This shaft brings engine power to the rear power take-off of a vineyard tractor. Positions run from its front end.

- A bought coupling with a 25 mm involute spline, 23 teeth, module 1, 20°, grips the first 37 mm
- Roller bearing 35 × 72 × 17 mm, from 288 to 305 mm; it also locates the shaft lengthwise
- Roller bearing 20 × 47 × 14 mm, from 373 to 387 mm
- Between the bearings it drives a wheel of 78 teeth, module 2.5, 20°, which lies from 320.5 to 364.5 mm on an axis 120 mm away
- The wheel must deliver 1.2 kNm at 540 rpm
- Runs in gearbox oil; 120 a year

An axis distance of 120 mm with a 78-tooth wheel leaves 18 teeth for the pinion. It carries 1,200 × 18/78 = 277 Nm, or 12.3 kN at the teeth.

The pinion's root is only 38.75 mm across. A separate gear on a 35 mm seat would have 1.9 mm of metal under its teeth, so I cut the teeth on the shaft. That calls for 16MnCr5: turned, hobbed, case-hardened, then ground at the bearing seats.

Between the front bearing and the teeth the shaft is 38.5 mm, just under the root, so the hob runs out freely. By itself that is too low a shoulder for the bearing: a 0.5 mm chamfer would leave a face 37.5 mm across, and the bearing's own 1.1 mm corner reaches 37.2 mm, so only 0.15 mm would bear. So the bearing stops on a collar 42 mm across, from 305 to 308 mm. Its face is 41 mm across inside the chamfer, and 1.9 mm bears; the 11 mm from there to the teeth still let a 70 mm hob run out. The teeth are 48 mm long and overlap the wheel at both ends. Behind the spline a 20 mm neck lets that hob run out. It is the thinnest section under torque, at 176 MPa in shear.

The model, in CadQuery:

```python
"""PTO pinion shaft."""

import math
import cadquery as cq

TAIL_X = 2320
PTO_MODULE, PTO_TEETH, PTO_WIDTHS = 2.5, (18, 78), (48, 44)  # 540 rpm at 2,340 engine rpm
PTO_PINION_BEARING = (35, 72, 17)
TIP_BEARING = (20, 47, 14)
TIGHT = 0.02  # interference under a turning bearing ring: m5 on shafts, N6 in gears


def sin(angle):
    return math.sin(math.radians(angle))


def cos(angle):
    return math.cos(math.radians(angle))


def tan(angle):
    return math.tan(math.radians(angle))


def polar(radius, angle):
    return radius * cos(angle), radius * sin(angle)


def stepped(steps, lead_in):
    """One side of a turned section from steps (diameter, start, end); lead_in chamfers each edge that stands out."""
    line = []
    for k, (d, z0, z1) in enumerate(steps):
        proud = [j in (-1, len(steps)) or d - steps[j][0] > 2 * lead_in for j in (k - 1, k + 1)]
        r = d / 2
        line += [(r - lead_in, z0), (r, z0 + lead_in)] if proud[0] else [(r, z0)]
        line += [(r, z1 - lead_in), (r - lead_in, z1)] if proud[1] else [(r, z1)]
    return line


def spindle(steps, lead_in=0.5):
    """A shaft from its outside steps, with lead-in chamfers."""
    section = [(0, steps[0][1]), *stepped(steps, lead_in), (0, steps[-1][2])]
    return cq.Workplane("XZ").polyline(section).close().revolve(360, (0, 0, 0), (0, 1, 0))


PRESSURE_ANGLE, BACKLASH, HOB_TIP = 20, 0.06, 0.2  # backlash and the hob's tip radius in modules
SPLINE_TEETH = 23
NECK = {25: (20, 11), 37.5: (30.5, 14), 43.75: (35.6, 16), 62.5: (51, 20), 75: (61, 23)}  # diameter and length of the hob's run-out behind each spline


def half_tooth(module, teeth, radius, thinning):
    """The angle from a tooth's middle to its involute flank at this radius."""
    pitch = module * teeth / 2
    roll = math.acos(min(pitch * cos(PRESSURE_ANGLE) / radius, 1))
    return math.degrees((math.pi * module / 2 - thinning) / (2 * pitch) + tan(PRESSURE_ANGLE) - math.tan(roll) + roll) - PRESSURE_ANGLE


def gear_outline(sketch, module, teeth):
    """Hobbed involute teeth with their root fillets; one tooth lies on +x."""
    pitch, tip, step = module * teeth / 2, HOB_TIP * module, 360 / teeth
    depth = 1.25 * module - tip
    flat = module * (math.pi / 4 + BACKLASH / 2) - depth * tan(PRESSURE_ANGLE) - tip / cos(PRESSURE_ANGLE)
    root = []
    for lean in (0, 52, 90 - PRESSURE_ANGLE):
        across, high = depth * tan(lean) + tip * sin(lean), pitch - depth - tip * cos(lean)
        root.append((math.hypot(across, high), step / 2 - math.degrees((flat - depth * tan(lean)) / pitch + math.atan2(across, high))))
    top = pitch + 1.05 * module
    flank = [root[-1], *[(r, half_tooth(module, teeth, r, BACKLASH * module)) for r in (0.6 * root[-1][0] + 0.4 * top, top)]]
    for k in range(teeth):
        middle = k * step
        start = polar(root[0][0], middle - root[0][1])
        sketch = sketch.lineTo(*start) if k else sketch.moveTo(*start)
        for arc in (root, flank):
            sketch = sketch.threePointArc(*[polar(r, middle - a) for r, a in arc[1:]])
        sketch = sketch.threePointArc(polar(top, middle), polar(top, middle + flank[-1][1]))
        for arc in (flank, root):
            sketch = sketch.threePointArc(*[polar(r, middle + a) for r, a in arc[1::-1]])
    return sketch.close()


def hob(module, teeth, start, end):
    """The tooth gaps to cut out of the blank."""
    rim = cq.Workplane("XY", origin=(0, 0, start)).circle(module * (teeth / 2 + 3))
    return gear_outline(rim, module, teeth).extrude(end - start)


def spline_module(size):
    return size / (SPLINE_TEETH + 2)


def hob_spline(size, start, end):
    return hob(spline_module(size), SPLINE_TEETH, start, end)


PTO_FLOOR = 68
TAIL_LINE_X = (1620, 2015)
LINE_SPLINE = 41
PINION_WALL = TAIL_X - TAIL_LINE_X[1]
PINION_TEETH_AT, TIP_AT = (PINION_WALL + 14, PINION_WALL + 14 + PTO_WIDTHS[0]), PINION_WALL + PTO_FLOOR
PTO_PINION_STEPS = [(25, 0, LINE_SPLINE), (NECK[25][0], LINE_SPLINE, LINE_SPLINE + NECK[37.5][1]), (30, LINE_SPLINE + NECK[37.5][1], PINION_WALL - PTO_PINION_BEARING[2]),
                    (PTO_PINION_BEARING[0] + TIGHT, PINION_WALL - PTO_PINION_BEARING[2], PINION_WALL), (42, PINION_WALL, PINION_WALL + 3),  # the collar is the front bearing's shoulder
                    (38.5, PINION_WALL + 3, PINION_TEETH_AT[0]),
                    (PTO_MODULE * (PTO_TEETH[0] + 2), *PINION_TEETH_AT), (26, PINION_TEETH_AT[1], TIP_AT), (TIP_BEARING[0] + TIGHT, TIP_AT, TIP_AT + TIP_BEARING[2])]


def make_pto_pinion_shaft():
    """The pinion is cut on the shaft, which is nowhere under 35 mm between it and the front bearing."""
    return (
        spindle(PTO_PINION_STEPS)
        .cut(hob_spline(25, 0, LINE_SPLINE))
        .cut(hob(PTO_MODULE, PTO_TEETH[0], *PINION_TEETH_AT))
    )


result = make_pto_pinion_shaft()
```
